A lobby robot and two sign posts share one flat foot on top of a pedestal. Please design that foot; we need 100 a year.

Datum: the robot's vertical axis, x sideways, y backward, in mm. The pedestal's lid ends at y = 160 and offers M5 threads at (±76, 72) and (±61, 146). On the foot stand:
- a steel upright with two 3 thick legs at x = ±28.5, from y = 58 to 87;
- two steel tubes, 28.6 in diameter, at (±55, 200), beyond the lid;
- a 1.5 thick steel rib along each tube's inner side, y = 58 to 206, and a cross rib between them at y = 200.

A supply lead with a 9 mm plug comes up at (0, 112) through a grommet made for a 25 hole.

A guest may pull one tube with 50 N, 570 above the foot. One person lifts the robot, so save mass. Indoor use.

The tubes stand 54 mm behind the rear bolts, so the plate must carry their moment out past the lid. One tube gives 50 × 570 = 28.5 N m. At the bolt row the strip on that side of the front window is 73 mm wide, less a 5.5 mm hole. In 3.04 mm sheet that is 274 MPa, even if the ribs do nothing. Mild steel would yield at 235; S355 holds.

Everything that stands on the plate is steel and is welded on, and the whole is then powder coated. The blank is flat, so one laser cut makes outline, holes and windows. It is 204 mm wide and runs from y = 41 to 280, with 26 mm corners and a notch in the front edge.

Two windows, 58 × 62 mm between the ribs and 168 × 46 mm behind the tubes, save about 0.26 kg. A 6 mm hole under each tube drains it. Two spare 5.5 mm holes lie at (±76, 126).

CAD program (OpenSCAD, mm):

```openscad
// Mounting plate.

$fn = 96;
eps = 0.01;

PLATE = 3.04;
CLEAR_5 = 5.5;
PLATE_W = 204;
PLATE_FRONT = 41;
PLATE_BACK = 280;
PLATE_R = 26;
PLATE_NOTCH = [76, 14];                 // in the front edge
PLATE_NOTCH_R = 6;
PLATE_BOLTS = [for (p = [[76, 72], [61, 146]], s = [1, -1]) [s * p[0], p[1]]];
SPARE_HOLES = [for (s = [1, -1]) [s * 76, 126]];
PLATE_WINDOWS = [[165, [58, 62]], [246, [168, 46]]];    // width and length at each y
PLATE_WINDOW_R = 12;
FEED_AT = [0, 112];
FEED_D = 25;
TUBES = [for (s = [1, -1]) [s * 55, 200]];
VENT_D = 6;                             // drains under the tubes

// A right-hand edge and its mirror image, as one outline.
function both_sides(points) = concat(
    points,
    [for (i = [len(points) - 1 : -1 : 0]) [-points[i][0], points[i][1]]]
);

// A quarter of a circle or so, as points from one angle to another.
function arc(centre, r, from, to, steps = $fn / 4) =
    [for (i = [0 : steps])
        let (a = from + (to - from) * i / steps)
        centre + r * [cos(a), sin(a)]];

// Round holes through the sheet.
module holes(places, diameter) {
    for (p = places)
        translate([p[0], p[1], -eps])
            cylinder(d = diameter, h = PLATE + 2 * eps);
}

module rounded_rectangle(size, r) {
    offset(r = r)
        square([size[0] - 2 * r, size[1] - 2 * r], center = true);
}

module plate_outline() {
    notch_x = PLATE_NOTCH[0] / 2;
    notch_y = PLATE_FRONT + PLATE_NOTCH[1];
    corner_x = PLATE_W / 2 - PLATE_R;

    polygon(both_sides(concat(
        // notch, from its floor out to the front edge
        arc([notch_x - PLATE_NOTCH_R, notch_y - PLATE_NOTCH_R], PLATE_NOTCH_R, 90, 0),
        arc([notch_x + PLATE_NOTCH_R, PLATE_FRONT + PLATE_NOTCH_R], PLATE_NOTCH_R, 180, 270),
        // front and back corners
        arc([corner_x, PLATE_FRONT + PLATE_R], PLATE_R, 270, 360),
        arc([corner_x, PLATE_BACK - PLATE_R], PLATE_R, 0, 90)
    )));
}

difference() {
    linear_extrude(height = PLATE)
        plate_outline();

    for (w = PLATE_WINDOWS)
        translate([0, w[0], -eps])
            linear_extrude(height = PLATE + 2 * eps)
                rounded_rectangle(w[1], PLATE_WINDOW_R);

    holes(concat(PLATE_BOLTS, SPARE_HOLES), CLEAR_5);
    holes([FEED_AT], FEED_D);
    holes(TUBES, VENT_D);
}
```
